A lab instrument's wraparound shell needs a support inside each side wall, so that it stands on the chassis and can be screwed down there.

- The chassis carries a round post on each side, 7.1 mm across, with an M4 thread in its flat top.
- The shell's inner face is upright and lies 10.8 mm outward from the post's axis. The shell is 1.2 mm stainless 304, painted after all work on it is done.
- No fastener may show on the outside of the shell.
- An M4 button-head screw, head 7.6 mm, is driven from above.
- Shell and top together weigh about 20 N; allow for all of it on one support.
- The bay can be damp and may see solvent vapour.
- 800 a year, half for each side, preferably one part for both.

An angle does the job: one leg lies on the post, the other against the shell. I laser it from 1.5 mm stainless 304 and bend it once. Stainless on stainless can be spot-welded, which leaves no fastener outside, and the foot is then painted with the shell.

The upright leg is 24 mm high and 20 mm wide, which gives room for the welds. The flat leg runs 7.1 mm past the screw's axis, so it covers the whole post top. The 4.5 mm hole leaves a little play for lining up the shell. The bend's inside radius ends 7.8 mm from the axis, and the screw head needs only 3.8.

With 20 N on one foot, the bend carries 20 x 10 / 7.5 mm³ = 27 MPa, far below yield. The foot is symmetrical about its middle, so turned round it serves the other side.

The model, in CadQuery:

```python
"""Shell foot. The origin lies under its screw; x runs outward."""

import cadquery as cq

WIDTH = 330
COVER = 1.2
CHASSIS = 1.5
SHELL_POST_X = 153
SHELL_POST_D = 7.1
SHELL_FOOT = (20, 24)
HALF = WIDTH / 2
CLEAR = {2: 2.4, 3: 3.4, 4: 4.5}

t, (w, h) = CHASSIS, SHELL_FOOT
wall = HALF - COVER - SHELL_POST_X  # outer face of the upright

foot = (
    cq.Workplane("XZ")
    .moveTo(-SHELL_POST_D, 0)
    .lineTo(wall - 2 * t, 0)
    .tangentArcPoint((2 * t, 2 * t))
    .lineTo(wall, h)
    .lineTo(wall - t, h)
    .lineTo(wall - t, 2 * t)
    .tangentArcPoint((-t, -t))
    .lineTo(-SHELL_POST_D, t)
    .close()
    .extrude(w / 2, both=True)
    .faces("<Z")
    .workplane(origin=(0, 0, 0))
    .hole(CLEAR[4], t)
)

result = foot
```
